- Front cover of the housing round a detector's lifting gear on an angiography C-arm.
- Datum: the turning centre; x across, y away from the beam, z up.
- Two side covers begin at y = 157.5, with outer faces at x = ±145 and undersides at z = 514.
- Above, it ends under the C's inner surface, radius 900 about the x axis.
- Two brackets offer flat front faces at y = 113, x = 102 to 114 on each side, z = 700 to 820.
- The detector's arm, 232 mm wide, passes under and through the front. At its highest it reaches z = 583, and it drops 300 mm from there. It is driven by a motor, and moves only while a control is held. The detector hangs under it, with its top at z = 491 when raised, and reaches out past this cover on every side.
- A moving mast has its front at y = 150.
- Room: not before y = 100 or below z = 500.
- Load: hands and cleaning; wiped with disinfectant. No visible fixings.
- 400 a year.

This cover is seen from the patient's side and meets two other covers along a 0.5 mm joint, so its rim has to come out the same every time. I mould it in ABS with a 3 mm wall and 1° of draft, and paint it.

It is a shallow tray, 290 mm wide and 47 mm deep, with its face at y = 110. That leaves 37 mm between its inside and the mast. The front edges are rounded by 26 mm. Inside, the face stays flat out to x = 118, so the brackets, which end at 114, can be bonded to it and no screw shows.

A notch from below lets the detector's arm through, with about 4 mm on each side and 26 mm above. The motor drives the arm up toward the notch's top edge, and a finger needs 25 mm there; an edge 5 mm lower would leave 21 and crush it. The notch leaves two legs about 23 mm wide beside it. The cover's top edge follows the C at radius 899.5.

A finger can still be crushed in two places. In the first, the detector stops 23 mm under the legs, where a finger needs 25, and the legs have to end level with the side covers. So before the system is used, the lift must be set to stop 5 mm lower, with the detector's top at z = 486, and I ask this of the lift's designer. That leaves 28 mm, and costs 5 mm of the 300 mm travel. The notch doesn't depend on it: its 26 mm are there with the arm's top at z = 583. In the second, the arm's top rises past the legs' ends with about 4 mm between, and catches a finger that hangs over the arm's side. Neither the notch's height nor the lower stop cures that, so I ask for a warning in the manual to keep hands off the arm while it rises. A whole hand still has no room over the arm or under the legs; its only guard, there and beside the arm, is that the arm stops when the control is let go.

The model, in build123d:

```python
"""Lift front."""

import math
from build123d import *

DETECTOR_FACE = 385  # over the isocentre, fully raised
THIN_WALL = 3
DRAFT, MOULD_DRAFT = 2, 1
SEAM = 0.5  # gap between two covers
X = Vector(1, 0, 0)
Z = Vector(0, 0, 1)
LOW = (Align.CENTER, Align.CENTER, Align.MIN)


def at(point, up=Z, along=None):
    """A place at a point, with its z axis toward up and its x axis along."""
    up = Vector(up).normalized()
    return Location(Plane(origin=point, z_dir=up, x_dir=along or (X if abs(up.X) < 1e-6 else Z.cross(up).normalized())))


class Via(tuple):
    """In an outline: the point that an arc passes between two corners."""


def outline(*corners):
    """A face through corners (u, v) or (u, v, radius)."""
    nodes = []
    for before, here, after in zip(corners[-1:] + corners[:-1], corners, corners[1:] + corners[:1]):
        if len(here) == 2:
            nodes.append(here)
            continue
        p = Vector(here[:2])
        a, b = (Vector(before[:2]) - p).normalized(), (Vector(after[:2]) - p).normalized()
        half = math.radians(a.get_angle(b)) / 2
        reach, middle = here[2] / math.tan(half), p + (a + b).normalized() * here[2] * (1 / math.sin(half) - 1)
        nodes += [tuple(p + a * reach)[:2], Via(tuple(middle)[:2]), tuple(p + b * reach)[:2]]
    if sum(p[0] * q[1] - q[0] * p[1] for p, q in zip(nodes, nodes[1:] + nodes[:1])) < 0:
        nodes.reverse()
    edges = []
    for p, q, r in zip(nodes, nodes[1:] + nodes[:1], nodes[2:] + nodes[:2]):
        if isinstance(q, Via):
            edges.append(Edge.make_three_point_arc(tuple(p), tuple(q), tuple(r)))
        elif not isinstance(p, Via) and math.dist(p, q) > 1e-6:
            edges.append(Edge.make_line(p, q))
    return Face(Wire(edges))


def rounded(u0, u1, v0, v1, r=0):
    return outline(*[(u, v, r) if r else (u, v) for u, v in ((u0, v0), (u1, v0), (u1, v1), (u0, v1))])


def mirrored(*half):
    """Corners on the +u side, followed by their mirror images."""
    return *half, *[(-c[0], *c[1:]) for c in reversed(half)]


def inset(face, by):
    return Face(face.outer_wire().offset_2d(-by)) if by else face


def block(x0, x1, y0, y1, z0, z1, mode=Mode.ADD):
    with Locations(((x0 + x1) / 2, (y0 + y1) / 2, (z0 + z1) / 2)):
        Box(abs(x1 - x0), abs(y1 - y0), abs(z1 - z0), mode=mode)


def pan(plane, face, depth, edge, wall=0, skirt=20, draft=DRAFT):
    """The body of a formed cover: a drafted face with a round top edge. It runs on past its rim by a skirt, which is trimmed off; with wall, the room inside."""
    lean = math.radians(draft)
    with BuildPart() as body:
        foot = inset(face, wall / math.cos(lean) - skirt * math.tan(lean))
        extrude(plane.offset(-skirt) * foot, amount=depth + skirt - wall, dir=plane.z_dir, taper=draft)
        fillet(body.faces().sort_by(Axis(plane.origin, plane.z_dir))[-1].edges(), edge - wall)
    return body.part


ARC_X = 145
ARC_IN = 900


def inside_arc(play):
    return at((-ARC_X - 50, 0, 0), X) * Cylinder(ARC_IN - play, 2 * ARC_X + 100, align=LOW, mode=Mode.PRIVATE)


DETECTOR_H = 106
DETECTOR_TOP = DETECTOR_FACE + DETECTOR_H
TURN_TOP = DETECTOR_TOP + 92
TURN_TAIL = 116
BOX_FRONT = 110
BOX_SEAM = 157
BOX_UNDER = 514
BOX_EDGE = 26


def tail_notch():
    """The detector's arm passes here, and stops with room for a finger over it."""
    return outline(*mirrored((TURN_TAIL + 7, BOX_UNDER - 50), (TURN_TAIL + 4, TURN_TOP + 27, 16)))


def lift_front_body(wall=0):
    return pan(Plane.XZ.offset(-BOX_SEAM), rounded(-ARC_X, ARC_X, BOX_UNDER, 1000, BOX_EDGE + 2), BOX_SEAM - BOX_FRONT, BOX_EDGE, wall, draft=MOULD_DRAFT)


def lift_front_room():
    with BuildPart() as room:
        block(-ARC_X - 40, ARC_X + 40, 0, BOX_SEAM, 400, 1000)
        add(inside_arc(SEAM), mode=Mode.INTERSECT)
        extrude(Plane.XZ.offset(-BOX_SEAM) * tail_notch(), amount=BOX_SEAM, taper=MOULD_DRAFT, mode=Mode.SUBTRACT)
    return room.part


with BuildPart() as front:
    add(lift_front_body())
    add(lift_front_body(THIN_WALL), mode=Mode.SUBTRACT)
    add(lift_front_room(), mode=Mode.INTERSECT)

result = front.part
```
